- This is the upper half of a continuous hinge, on which the steel lid of a parts washer opens 60°.
- Datum: the hinge pin's axis, with the lid shut. "Ahead" is towards the lid.
- Pin: 4 mm diameter, 587.4 mm between its heads.
- Lower half: twelve knuckles, 6.7 mm outside diameter and 23.9 mm wide, at 49 mm pitch. The first is flush with the left end of the pin's grip.
- Lid: a flat border of 0.76 mm steel, its top face 1.2 mm below the axis. It is flat from 9.5 to 24.3 mm ahead; beyond that a raised panel begins.
- Load: with the lid shut, a spring stay pushes the lid forward with 177 N. The lid weighs 28.5 N.
- Cleaner splashes, 5 to 40 °C.
- Quantity: 4,000 a year.

The leaf has to fill the gaps in the lower half and still lie flat on a border that is below the pin's axis.

Twelve knuckles, 23.9 mm wide, leave 0.6 mm beside each neighbour. They are curled to a 4.3 mm bore, 0.3 mm over the pin. Between them the leaf's edge stands 3.66 mm back from the axis, so the other knuckles can turn past it.

The sheet leaves its knuckles at the top. Run straight ahead, it would pass 3.3 mm above the border. So it slopes down at 20° and then levels out into a 13 mm lap for spot welds, which ends 1.6 mm short of the raised panel's bend.

I use 1.21 mm DC01. The stay's push tries to uncurl the knuckles: 177 N x 2.76 mm over 287 mm of knuckle gives 7 MPa.

Blanking from coil cuts all twelve tongues at a fixed pitch before they are curled. The leaf is painted black with the lid.

The model, in build123d:

```python
"""Lid leaf. Swaged down from the top of its knuckles, to lie on the lid's border.

Drawn upside down about the pin's axis, with the lid towards -y and the 20° slope level.
To place it on the shut lid, turn it 180° about y, then 20° about x, lid side down;
the end knuckle at -x then comes to the right-hand end of the pin.
"""

from math import cos, radians, sin
from build123d import *

GA22 = 0.76
GA18 = 1.21
LID_GAP = GA18 + 0.2
KNUCKLES, KNUCKLE, KNUCKLE_GAP, KNUCKLE_BORE, KNUCKLE_WRAP = 24, 24.5, 0.6, 4.3, 285
LID_LEAF_LAP = 13
SWAGE = 20
HINGE_L, KNUCKLE_R = KNUCKLES * KNUCKLE, KNUCKLE_BORE / 2 + GA18
HINGE_GRIP = HINGE_L - KNUCKLE_GAP


def strip(points, t, radius=None):
    """Section of folded sheet about its middle line; the inside radius is one thickness unless given."""
    with BuildLine() as middle:
        FilletPolyline(*points, radius=(radius or t) + t / 2) if len(points) > 2 else Line(*points)
    with BuildSketch() as section:
        for edge in middle.edges():
            left, right = ([round(edge @ u + (edge % u).rotate(Axis.Z, turn) * t / 2, 5) for u in (0, 0.5, 1)] for turn in (90, -90))
            with BuildLine():
                for side in (left, right):
                    Line(side[0], side[2]) if edge.geom_type == GeomType.LINE else ThreePointArc(*side)
                Line(left[0], right[0])
                Line(left[2], right[2])
            make_face()
    return section.sketch


def fold(plane, points, t, length, radius=None):
    """A folded section on a plane, run out evenly to both sides."""
    with BuildPart() as folded:
        with BuildSketch(plane):
            add(strip(points, t, radius))
        extrude(amount=length / 2, both=True)
    return folded.part


def curl(bore, t, wrap, length):
    """A knuckle about the x axis that starts underneath and rolls towards +y."""
    with BuildPart() as knuckle:
        with BuildSketch(Plane.XZ):
            with Locations((0, -(bore + t) / 2)):
                Rectangle(length, t)
        revolve(axis=Axis.X, revolution_arc=wrap)
    return knuckle.part


def hinge_leaf(*section):
    """About the hinge pin, with every second knuckle; the section's points count from where the leaf leaves the knuckles."""
    notch, width = KNUCKLE_R + 0.3, KNUCKLE - KNUCKLE_GAP
    knuckles = [((k + 0.5) * KNUCKLE - HINGE_L / 2, 0) for k in range(0, KNUCKLES, 2)]
    with BuildPart() as leaf:
        add(fold(Plane.YZ.shift_origin((0, 0, GA18 / 2 - KNUCKLE_R)), [(-notch, 0), *section], GA18, HINGE_GRIP))
        with BuildSketch(Plane.XY.offset(-KNUCKLE_R)):
            with Locations(knuckles):
                Rectangle(width, notch, align=(Align.CENTER, Align.MAX))
        extrude(amount=GA18)
        with Locations(knuckles):
            add(curl(KNUCKLE_BORE, GA18, KNUCKLE_WRAP, width))
    return leaf.part


slope = radians(SWAGE)
knee = ((KNUCKLE_R - GA18 / 2) * (1 + cos(slope)) - LID_GAP - GA22) / sin(slope)

result = hinge_leaf((-knee, 0), (-knee - LID_LEAF_LAP * cos(slope), -LID_LEAF_LAP * sin(slope)))
```
